This is the bell crank that turns an actuator's push into deck lift on a mower. Datum: pivot centre, with the deck arm level.

| Interface | Behind | Above |
|---|---|---|
| pivot hub, 32 diameter, welded in | 0 | 0 |
| deck pin, in a pressed bush of 14 outside | 200 | 0 |
| actuator pin, 10 | −17.4 | 98.5 |
| tie rod to the rear crank, M10 bolt | −8.7 | 49.2 |
| cross bar to the other side, 25 tube, welded | −40 | 62 |

The actuator's eye is 19.5 wide and runs outboard of the crank behind a 2 mm washer. A boss 5 long can be welded inboard to lengthen the pin's seat.

The arm swings 44 degrees down and 12 up. The actuator stalls at 1,500 N; if the deck then hangs on one corner, the cross bar adds the other side's push and the deck pin takes up to 1,500 N square to the arm. It stands above wet clippings. One shape must suit both sides. 600 a year.

Every joint lies in one plane, so the crank is a single plate, laser-cut from 8 mm S235 and usable on either side.

The outline wraps the joints. It has a radius of 24 round the hub, 15 round both pins and 20 round the cross bar, joined by straight flanks, with a fillet of 10 in the inner corner. The arm tapers because its moment does. Beside the hub it is about 46 deep: 1,500 × 176 = 264 N m on 8 × 46² / 6 gives 94 MPa.

The actuator pin sticks out of one side. In 8 mm alone its tilt would load the hole's edge to about 244 MPa. With the 5 mm boss the seat is 13 long and the figure falls to about 110.

The bush seat and the actuator pin's hole are cut small and reamed after the hub, boss and bar are welded. The holes for hub and bar have 0.3 to 0.4 of play for assembly, which the weld takes up.

CAD program (CadQuery, mm):

```python
"""Front crank."""

import math
import cadquery as cq

ARM_L, CRANK_R, CRANK_LEAN, TIE_R, BAR_AT = 200, 100, 10, 50, (-40, 62)
CRANK_T = 8
CRANK_HUB_D = 32
ARM_BUSH = (12, 14, 9, 20)
BAR_D = 25
ACTUATOR_PIN_D = 10
LEAN = math.radians(CRANK_LEAN)
ROD_AT, TIE_AT = [(-r * math.sin(LEAN), r * math.cos(LEAN)) for r in (CRANK_R, TIE_R)]


def rim(circle, angle):
    return circle[0] + circle[2] * math.cos(angle), circle[1] + circle[2] * math.sin(angle)


def wrap(circles):
    """A band laid anticlockwise round circles (u, v, radius): each with the angles at which the band arrives and leaves."""
    leave = [math.atan2(b[1] - a[1], b[0] - a[0]) - math.acos((a[2] - b[2]) / math.dist(a[:2], b[:2])) for a, b in zip(circles, circles[1:] + circles[:1])]
    return [(c, leave[k - 1], leave[k - 1] + (leave[k] - leave[k - 1]) % math.tau) for k, c in enumerate(circles)]


def hull(circles):
    arcs = wrap(circles)
    c, a, b = arcs[0]
    outline = cq.Workplane("XY").moveTo(*rim(c, a)).threePointArc(rim(c, (a + b) / 2), rim(c, b))
    for c, a, b in arcs[1:]:
        outline = outline.lineTo(*rim(c, a)).threePointArc(rim(c, (a + b) / 2), rim(c, b))
    return outline.close()


pivot = (0, 0, 24)
crank = (
    hull([pivot, (ARM_L, 0, 15)]).extrude(CRANK_T)
    .union(hull([pivot, (*ROD_AT, 15), (*BAR_AT, 20)]).extrude(CRANK_T))
    .edges("|Z").edges(cq.selectors.NearestToPointSelector((24, 24, CRANK_T / 2))).fillet(10)
)

holes = (
    cq.Workplane("XY").circle((CRANK_HUB_D + 0.3) / 2).extrude(CRANK_T)
    .moveTo(ARM_L, 0).circle(ARM_BUSH[1] / 2).extrude(CRANK_T)  # reamed
    .moveTo(*TIE_AT).circle(10.3 / 2).extrude(CRANK_T)
    .moveTo(*ROD_AT).circle(ACTUATOR_PIN_D / 2).extrude(CRANK_T)  # reamed
    .moveTo(*BAR_AT).circle((BAR_D + 0.4) / 2).extrude(CRANK_T)
)

result = crank.cut(holes)
```
